Ten supply lines, from 6 to 14 mm thick and together 3 kg a metre, must run through the gap between two floor sleepers beneath a rail's box beam. The tray carries them there. The beam is 150 mm deep, and its underside is 180 mm above the floor with 20 mm corner radii. Its rear face has four M8 threads 380 mm apart, 34 mm above the underside. The sleepers leave 1,295 mm between them. The lines are laid in from the front after the tray is up, and must stay off the floor, which is hosed with solvent. One is needed for each rail, 100 a year.

Two bends in 2 mm DC01 sheet make the whole part: a back that bolts to the beam, a floor 168 mm deep inside, and a 26 mm front lip that keeps the lines in. With the lines and its own weight, the floor loads the rear bend to only about 8 MPa, so it needs no ribs or second support.

The back rises 50 mm up the beam's rear face, which puts the four 9 mm holes on the flat above the corner radius. The floor's underside hangs 58 mm above the ground. Between lip and beam 96 mm stays open, enough to lay the lines in by hand.

At 1,240 mm long, the tray has at least 25 mm to each sleeper. The inside bend radius is 4 mm, and the cut edges are broken 0.3 mm because hands and cable sheaths pass over them.

The part in CadQuery (millimetres):

```python
"""Cable tray."""

import cadquery as cq

CLEAR = {3: 3.4, 4: 4.5, 5: 5.5, 6: 6.6, 8: 9, 10: 11, 16: 18}  # ISO 273
EDGE_BREAK = 0.3  # cut edges that a hand meets are dressed before painting
COVER_R = 4
TRAY_T = 2
BEAM = (150, 300, 10, 20)
BEAM_Y = 100
BEAM_REAR = BEAM_Y + BEAM[0]
TRAY = [(80, 84), (80, 58), (BEAM_REAR + TRAY_T, 58), (BEAM_REAR + TRAY_T, 230)]
TRAY_L = 1240
TRAY_SCREW_X, TRAY_SCREW_Z = (-570, -190, 190, 570), 214


def break_edges(part):
    """Breaks the square edges of a cut blank; edges where a bend runs out are passed over."""
    lip = TRAY[0][1]
    return (
        part.edges()
        .filter(lambda e: e.BoundingBox().xlen < 1 or e.Center().z > lip - 1)
        .chamfer(EDGE_BREAK)
    )


def folded(points, thickness, radius, plane):
    """The section of a bent sheet; the points run along its outside, from the front lip to the back."""
    (front, lip), (_, bottom), (back, _), (_, top) = points
    outer = radius + thickness
    return (
        cq.Workplane(plane)
        .moveTo(back, top)
        .lineTo(back, bottom + outer)
        .tangentArcPoint((-outer, -outer))
        .lineTo(front + outer, bottom)
        .tangentArcPoint((-outer, outer))
        .lineTo(front, lip)
        .lineTo(front + thickness, lip)
        .lineTo(front + thickness, bottom + outer)
        .tangentArcPoint((radius, -radius))
        .lineTo(back - outer, bottom + thickness)
        .tangentArcPoint((radius, radius))
        .lineTo(back - thickness, top)
        .close()
    )


tray = folded(TRAY, TRAY_T, COVER_R, "YZ").extrude(TRAY_L / 2, both=True)
tray = break_edges(tray)

back_holes = (
    cq.Workplane("XZ", origin=(0, BEAM_REAR + TRAY_T, 0))
    .pushPoints([(x, TRAY_SCREW_Z) for x in TRAY_SCREW_X])
    .circle(CLEAR[8] / 2)
    .extrude(TRAY_T)
)

result = tray.cut(back_holes)
```
